Each line of a 15 A breaker ends in a terminal that clamps the installer's wire. This part is its body.

Datum: the centre of its foot, on a flat copper strap.

- Wire: 14 to 8 AWG copper or 12 to 8 AWG aluminium, up to 3.7 across, entering level from the end of the breaker.
- A headless M10 x 1 screw, 16.5 long with a 6 tip, comes down on the datum's axis and is tightened to 4.0 N m. It presses with about 2,000 N.
- An M4 screw comes up through the strap on the same axis and enters 5.0 to 5.5.
- The case's seat is 16.3 wide at the foot and 16.5 at 10 up. It has to take the tightening torque.
- Room: 7.2 toward the wire's entry, 7.4 the other way, 30 high.
- The wire may be pulled with 400 N outward or 100 N to the front.
- Air at 40 °C. 360,000 a year.

The wire hole runs straight through, so every cross-section along the wire is alike. An extruded bar in 6061-T6 gives the outside and the wire hole at once; it is then sawn to 14, drilled, tapped and tinned. Tin keeps the aluminium from oxidising where it meets the wire and strap.

- **Wire hole 10.6 x 8:** it takes the 3.7 wire easily. Its lower corners slope over 2.1, which guides a thin wire under the screw's tip.
- **Side walls 2.7:** they carry the screw's force in tension, 2,000 / (2 x 2.7 x 14) = 26 MPa.
- **Top 9 thick:** nine turns of M10 x 1.
- **Floor 10.5 thick:** the M4 hole is drilled only 8 deep, so 2.5 of solid metal stays over it and the wire lies on a whole floor. The thread is 6.8 deep, more than the screw enters.
- **Width 16:** a close fit in the seat, so the case takes the torque and the M4 screw does not.

CAD program (OpenSCAD, mm):

```openscad
// Lug.

$fn = 96;
eps = 0.01;

LUG_W = 16;
LUG_L = 14;
LUG_H = 27.5;
LUG_FLOOR = 10.5;
LUG_THREAD = 6.8;
LUG_DRILL = [3.3, 8];  // diameter, depth
// UL 486 box lug for 14 to 8 AWG; the screw's tip reaches its floor
WIRE_W = 10.6;
WIRE_H = 8;
WIRE_VEE = 2.1;
WIRE_SCREW_D = 10;
LUG_SCREW = 4;

module rod(d, z0, z1) {
    translate([0, 0, z0])
        cylinder(d = d, h = z1 - z0);
}

module wire_way() {
    translate([0, LUG_FLOOR])
        polygon([
            [WIRE_W / 2 - WIRE_VEE, 0],
            [WIRE_W / 2, WIRE_VEE],
            [WIRE_W / 2, WIRE_H],
            [-WIRE_W / 2, WIRE_H],
            [-WIRE_W / 2, WIRE_VEE],
            [-WIRE_W / 2 + WIRE_VEE, 0]
        ]);
}

module lug_section() {
    polygon([
        [LUG_W / 2 - 0.5, 0],
        [LUG_W / 2, 0.5],
        [LUG_W / 2, LUG_H - 1],
        [LUG_W / 2 - 1, LUG_H],
        [-LUG_W / 2 + 1, LUG_H],
        [-LUG_W / 2, LUG_H - 1],
        [-LUG_W / 2, 0.5],
        [-LUG_W / 2 + 0.5, 0]
    ]);
}

module lug() {
    difference() {
        rotate([90, 0, 0])
            linear_extrude(LUG_L, center = true)
                difference() {
                    lug_section();
                    wire_way();
                }
        rod(WIRE_SCREW_D, LUG_FLOOR + WIRE_H - eps, LUG_H + eps);
        rod(LUG_SCREW, -eps, LUG_THREAD);  // blind, so that the wire lies on a whole floor
        rod(LUG_DRILL[0], -eps, LUG_DRILL[1]);
    }
}

lug();
```
